Carry the magnetic flux of a small transformer: 240 V at 60 Hz on 6,100 turns, at no more than 1.4 T.

The coil is already wound on a former whose bore is 15.3 mm (x) × 8.3 mm (y), upright. Datum: the centre of the former's underside. Former and cover together are 16.7 mm high and at most 19.7 mm wide in y; in x they may stick out of the core. Your part comes down over the coil from above. A loose flat bar, made to match it, closes the circuit from below at the datum, and varnish and a tape hold the two together.

There is room for 32 mm in y and 24 mm above the datum. Losses should stay small, as the air reaches 50 °C. We build 20,000 transformers a year.

The coil has to go on before the circuit closes, so the part is an E with its open ends down: a tongue through the bore and a leg on each side.

The tongue fills the bore at 8 × 15 mm. With 95% of that as iron, the flux density is 240 / (4.44 × 60 × 6,100 × 0.000114) = 1.3 T. Each leg carries half the flux and so needs only 4 mm, as does the back. That gives 28 mm of width and 21 mm of height.

The windows are 6 × 17 mm. They leave 0.15 mm beside the cover and 0.3 mm above it, so the ends can seat on the bar.

I stamp it from 0.35 mm M270-35A sheet, which keeps eddy losses low, and bond the stack with varnish. Rivets would take iron from the narrow legs.

CAD program (CadQuery, mm):

```python
"""E stack."""

import cadquery as cq

CORE_W = 28
CORE_H = 25
STACK = 15
TONGUE, YOKE = 8, 4

window = (CORE_W - TONGUE) / 2 - YOKE
stack = (
    cq.Workplane("XY")
    .box(STACK, CORE_W, CORE_H - YOKE, centered=(True, True, False))
    .rarray(1, TONGUE + window, 1, 2)
    .rect(STACK, window)
    .cutBlind(CORE_H - 2 * YOKE)
)

result = stack
```
